- The piece lies between a motor coil and the iron shoe at the inner end of its tooth, and keeps the two apart electrically.
- Datum: the shoe's back where it meets the tooth, z = 0, 53 mm from the motor's axis; z points outward along the tooth. To both sides the back slopes away inward.
- Inside it: an insulating sleeve round the tooth, 17.0 mm wide at z = 0 and 0.5° a side wider outward, with 136 mm straights and round ends. The cheek is slid on from the sleeve's free end, after the coil.
- Above it: the coil, 29.5 mm wide and 165.5 long, from z = 2.8.
- On both sides: equal poles, each in its own 30° sector about the motor's axis. An insulating film, 0.25 mm thick, stands between neighbouring coils; on one side it crosses the sector's line, and comes to 14.16 mm from the tooth's middle at z = 1.5.
- Creepage from coil to shoe: 2 mm or more, on a 200 V drive.
- At 155 °C, and later cast in epoxy. 48,000 a year.

The sector leaves little width at this radius: 53 x tan 15° = 14.2 mm each side of the tooth. The cheek is 28 mm wide and so stays 0.2 mm inside its sector, and 0.16 mm clear of the film.

It is 2.5 mm thick. That alone is the path down its edge from coil to iron, and it fits under the coil with 0.3 mm to spare.

The opening is 17.1 mm wide, with 136.5 mm straights. At z = 2.5 the sleeve has grown to 17.04 mm, so across its width the cheek still slides fully onto the sleeve. Lengthwise it could jam if it had the sleeve's 136 mm straights: the opening would be 153.1 mm long and the sleeve is 153.04 mm, and two mouldings of that length vary by more than 0.06 mm. With the longer straights the opening is 153.6 mm long, which gives 0.56 mm of play.

The length is 163 mm, with corners rounded to 12 mm to follow the coil's round ends. About 5 mm of material remains all round the opening. A flat plate of one thickness moulds simply in PPS with 40 % glass, which takes the heat.

CAD program (FreeCAD, mm):

```python
"""Bobbin cheek. It follows the coil onto the sleeve, and lies just clear of the shoe."""

import FreeCAD as App
import Part
from FreeCAD import Vector

STACK_L = 138
TOOTH_W = 14.5
BOBBIN_WALL = 1
BOBBIN_PLAY = 0.25
BOBBIN_TUBE = TOOTH_W + 2 * (BOBBIN_PLAY + BOBBIN_WALL)  # at its free end
BOBBIN_L = STACK_L + 20
INNER_CHEEK_W, INNER_CHEEK_T, INNER_CHEEK_R, INNER_CHEEK_PLAY = 28, 2.5, 12, 0.1  # 2.8 mm of creepage to the shoe
COIL_STRAIGHT = STACK_L - 2  # the round ends of the bobbin take a stack that is 1.5 too long
INNER_CHEEK_END_PLAY = 0.5  # added to the opening's straights; mouldings vary more over this length

length = BOBBIN_L + 2 * INNER_CHEEK_T
cheek = Part.makeBox(INNER_CHEEK_W, length, INNER_CHEEK_T, Vector(-INNER_CHEEK_W / 2, -length / 2, 0))
corners = [e for e in cheek.Edges if e.BoundBox.ZLength > INNER_CHEEK_T / 2]
cheek = cheek.makeFillet(INNER_CHEEK_R, corners)

r = (BOBBIN_TUBE + INNER_CHEEK_PLAY) / 2
y = (COIL_STRAIGHT + INNER_CHEEK_END_PLAY) / 2
slot = Part.Wire([
    Part.LineSegment(Vector(r, -y, 0), Vector(r, y, 0)).toShape(),
    Part.Arc(Vector(r, y, 0), Vector(0, y + r, 0), Vector(-r, y, 0)).toShape(),
    Part.LineSegment(Vector(-r, y, 0), Vector(-r, -y, 0)).toShape(),
    Part.Arc(Vector(-r, -y, 0), Vector(0, -y - r, 0), Vector(r, -y, 0)).toShape(),
])
cheek = cheek.cut(Part.Face(slot).extrude(Vector(0, 0, INNER_CHEEK_T)))

result = cheek
Part.show(result)
```
